Design the frame that holds a small robot's right wheel drive. The datum is the wheel axis at the unit's middle plane: x rearward, y outward to the wheel, z up. It carries a 4 mm axle at the datum, fixed 3 mm gear pins at x 18, z 0 and x 35.5, z 4.4, and a motor along x at z −5.2, with its face at x 48 and an 8 mm boss. The motor's worm ends in a 3 mm journal between x 24.5 and 30. The axle gear fills y −11 to 10.5, the other two y −9.5 to 2; the largest is 27 mm across. The wheel hub begins at y 28. Above, at z 15, a plate has keyhole slots along y, 4 mm round with 3 mm mouths, at x −7.5 and 22.5, and a screw hole at x 0, y −19. The motor's case is screwed on from behind at y ±6, z 10. The floor is at z −31, and gear teeth push with 35 N. Ten a year.

An open channel lets the gears in from above and from the front, and the plate closes its top. It is 30 mm wide and reaches down to z −17.5, which leaves 13.5 mm to the floor. The cheeks are 4 mm thick along the top and 2.4 mm below.

At ten a year I print it in PA12 powder, then ream the shaft seats in line in one jig, since the gear centres depend on them. The pins press into 2.93 mm bores, and the axle runs in 4.1 mm.

Each gear lies between two 7 mm bosses with 0.3 mm of play at each side. The outer axle bearing is a 10 mm boss that reaches y 27.7, close to the hub, which keeps the wheel's overhang short. A 3 mm wall with a 3.1 mm bore steadies the worm's free end, so the thread can't bend away from its wheel.

Four lugs slide into the plate's slots, and one ear takes the screw that keeps them there.

CAD program (CadQuery, mm):

```python
"""Right gear frame."""

import math
import cadquery as cq

GRID = 15
HALF = GRID / 2
EDGE = 0.4  # chamfer round both side faces
GROOVE_D = 4
GROOVE_MOUTH = 3
GROOVE_DEPTH = 2.75  # face to the centre of the round
LUG_D, LUG_NECK = GROOVE_D - 0.3, GROOVE_MOUTH - 0.4  # the drives slide into the plate on lugs
LEAD_IN = 0.3  # at the mouths of the bores
ROD_RUN_D = 4.1
END_PLAY = 0.3
TAPPING_PILOT = 2.3
TAPPING_L = 13
DISC_Y = 66.5  # the wheel disc's inner face, from the robot's middle
HUB_T = 7
HUB_BOSS_L = 1.5
PLATE_L = 180
PLATE_FRONT = -75
SLOT_X = [PLATE_FRONT + HALF + GRID * k for k in range(PLATE_L // GRID)]
DRIVE_Y, DRIVE_W = 30, 30
DRIVE_FLOOR = -17.5
FRAME_FRONT = -12
MOTOR_X = 48
CHEEK, CHEEK_WEB, FRAME_WALL, FRAME_FLOOR = 4, 2.4, 3, 2
EAR_Y, EAR_D, EAR_H = 11, 8, 8.5  # one screw through the plate holds each drive in its slots
MODULE = 0.5
PINION_Z, SPUR_Z, WORM_WHEEL_Z = 20, 52, 26
CENTRES = MODULE * (PINION_Z + SPUR_Z) / 2
RISE = 14  # of the first shaft over the second
SECOND_AT = cq.Vector(CENTRES, 0, 0)
FIRST_AT = SECOND_AT + cq.Vector(math.cos(math.radians(RISE)), 0, math.sin(math.radians(RISE))) * CENTRES
WORM_PITCH_D = 6
WORM_D = WORM_PITCH_D + 2 * MODULE
LEAD_ANGLE = math.degrees(math.atan(MODULE / WORM_PITCH_D))  # under 5 degrees: it holds without a brake
MOTOR_Z = FIRST_AT.z - (WORM_PITCH_D + MODULE * WORM_WHEEL_Z / math.cos(math.radians(LEAD_ANGLE))) / 2
CRADLE_X, CRADLE_T, CRADLE_D = 26.5, 3, 3.1
PIN_PRESS_D = 2.93
PINION_W = 7.5
WHEEL_W = 4  # worm wheel and spur wheel
SECOND_Y = 9.5  # inboard end of the second shaft's pinion: its spur wheel runs 1.5 clear of the axle gear
AXLE_GEAR_W, AXLE_GEAR_Y = 6, 11
GEAR_NOSE_L, GEAR_HUB_L = 7, 8.5  # the nose keeps its teeth clear of the spur wheel
AXLE_GEAR_L = GEAR_NOSE_L + AXLE_GEAR_W + GEAR_HUB_L
GEAR_BOSS_D, BEARING_BOSS_D = 7, 10
CASE_SCREW_Y, CASE_SCREW_Z, CASE_GRIP, CASE_BOSS_D = 6, 10, TAPPING_L / 2, 6.4  # driven from the rear, so a motor comes out while the gears stay in
MOTOR_BOSS_D = 8
MOTOR_PILOT_D = MOTOR_BOSS_D + 0.1


def lug():
    """Stands on z = 0. Its head is round both ways, so it leads itself into a groove along x or y."""
    r, half_neck = LUG_D / 2, LUG_NECK / 2
    neck_top = GROOVE_DEPTH - math.sqrt(r**2 - half_neck**2)
    head = (
        cq.Workplane("XZ")
        .moveTo(half_neck, 0)
        .lineTo(half_neck, neck_top)
        .threePointArc((0, GROOVE_DEPTH + r), (-half_neck, neck_top))
        .lineTo(-half_neck, 0)
        .close()
        .extrude(LUG_D, both=True)
    )
    return head.intersect(head.rotate((0, 0, 0), (0, 0, 1), 90))


def bore(d, length, lead=LEAD_IN):
    """The room of a hole from z = 0 up, with a lead-in at both ends."""
    return (
        cq.Workplane("XZ")
        .polyline([(0, 0), (d / 2 + lead, 0), (d / 2, lead), (d / 2, length - lead), (d / 2 + lead, length), (0, length)])
        .close()
        .revolve(360, (0, 0, 0), (0, 1, 0))
    )


def bore_along_x(origin, d, length):
    return bore(d, length).rotate((0, 0, 0), (0, 1, 0), 90).translate(origin)


def bore_along_y(origin, d, length):
    return bore(d, length).rotate((0, 0, 0), (1, 0, 0), -90).translate(origin)


def boss(centre, d, start, end):
    """A round boss along y, from start to end."""
    return cq.Workplane("XZ", origin=(centre.x, start, centre.z)).circle(d / 2).extrude(start - end)


AXLE_BOSS_END = DISC_Y - HUB_T - HUB_BOSS_L - END_PLAY - DRIVE_Y  # outboard of the unit's middle
FRAME_LUGS = [(x, y) for x in (SLOT_X[4], SLOT_X[6]) for y in (-(DRIVE_W - CHEEK) / 2, (DRIVE_W - CHEEK) / 2)]
GEAR_ROOM = {"first": (FIRST_AT, -WHEEL_W / 2, WHEEL_W / 2 + PINION_W), "second": (SECOND_AT, SECOND_Y - WHEEL_W - PINION_W, SECOND_Y)}
AXLE_GEAR_ROOM = (cq.Vector(0, 0, 0), AXLE_GEAR_Y - AXLE_GEAR_L, AXLE_GEAR_Y)


def make_left_gear_frame():
    """An open channel; the base plate closes it. The wheel lies toward -y."""
    inner = DRIVE_W / 2 - CHEEK_WEB
    floor = DRIVE_FLOOR + FRAME_FLOOR
    frame = (
        cq.Workplane("XY", origin=(FRAME_FRONT, 0, DRIVE_FLOOR))
        .box(MOTOR_X - FRAME_FRONT, DRIVE_W, GRID - DRIVE_FLOOR, centered=(False, True, False))
        .edges("|Y and <X and <Z")
        .fillet(10)
        .faces("|Y")
        .edges()
        .chamfer(EDGE)
    )

    # each cheek keeps a rail along its top
    channel = cq.Workplane("XY", origin=(MOTOR_X - FRAME_WALL - 2 * MOTOR_X, 0, floor))
    frame = frame.cut(channel.box(2 * MOTOR_X, DRIVE_W - 2 * CHEEK, 3 * GRID, centered=(False, True, False)))
    frame = frame.cut(channel.box(2 * MOTOR_X, 2 * inner, GRID - CHEEK - floor, centered=(False, True, False)))

    # cradle for the worm's end
    frame = frame.union(
        cq.Workplane("XY", origin=(CRADLE_X, -inner, floor))
        .box(CRADLE_T, inner + WORM_D / 2, MOTOR_Z + WORM_D / 2 - floor, centered=(True, False, False))
    )

    for centre, near, far in [*GEAR_ROOM.values(), AXLE_GEAR_ROOM]:  # every gear lies between two thrust bosses
        frame = frame.union(boss(centre, GEAR_BOSS_D, -inner, near - END_PLAY))
        frame = frame.union(boss(centre, GEAR_BOSS_D, inner, far + END_PLAY))
    for centre in (FIRST_AT, SECOND_AT):
        frame = frame.cut(bore_along_y((centre.x, -DRIVE_W / 2, centre.z), PIN_PRESS_D, DRIVE_W))

    # outer bearing, close to the wheel
    frame = frame.union(boss(cq.Vector(0, 0, 0), BEARING_BOSS_D, -AXLE_BOSS_END, -inner))
    frame = frame.cut(bore_along_y((0, -AXLE_BOSS_END, 0), ROD_RUN_D, AXLE_BOSS_END + DRIVE_W / 2))

    frame = frame.cut(bore_along_x((MOTOR_X - FRAME_WALL, 0, MOTOR_Z), MOTOR_PILOT_D, FRAME_WALL))
    frame = frame.cut(bore_along_x((CRADLE_X - CRADLE_T / 2, 0, MOTOR_Z), CRADLE_D, CRADLE_T))

    case_screws = cq.Workplane("YZ", origin=(MOTOR_X, 0, 0)).pushPoints(
        [(side * CASE_SCREW_Y, CASE_SCREW_Z) for side in (-1, 1)]
    )
    frame = frame.union(case_screws.circle(CASE_BOSS_D / 2).extrude(-CASE_GRIP))
    frame = frame.cut(case_screws.circle(TAPPING_PILOT / 2).extrude(-CASE_GRIP))

    # ear
    frame = frame.union(
        cq.Workplane("XY", origin=(0, DRIVE_Y - EAR_Y, GRID - EAR_H))
        .box(EAR_D, EAR_D + 4, EAR_H, centered=(True, True, False))
        .edges("|Z")
        .fillet(1.5)
        .faces(">Z")
        .workplane()
        .hole(TAPPING_PILOT)
    )

    for x, y in FRAME_LUGS:
        frame = frame.union(lug().translate((x, y, GRID)))
    return frame


result = make_left_gear_frame().mirror("XZ")
```
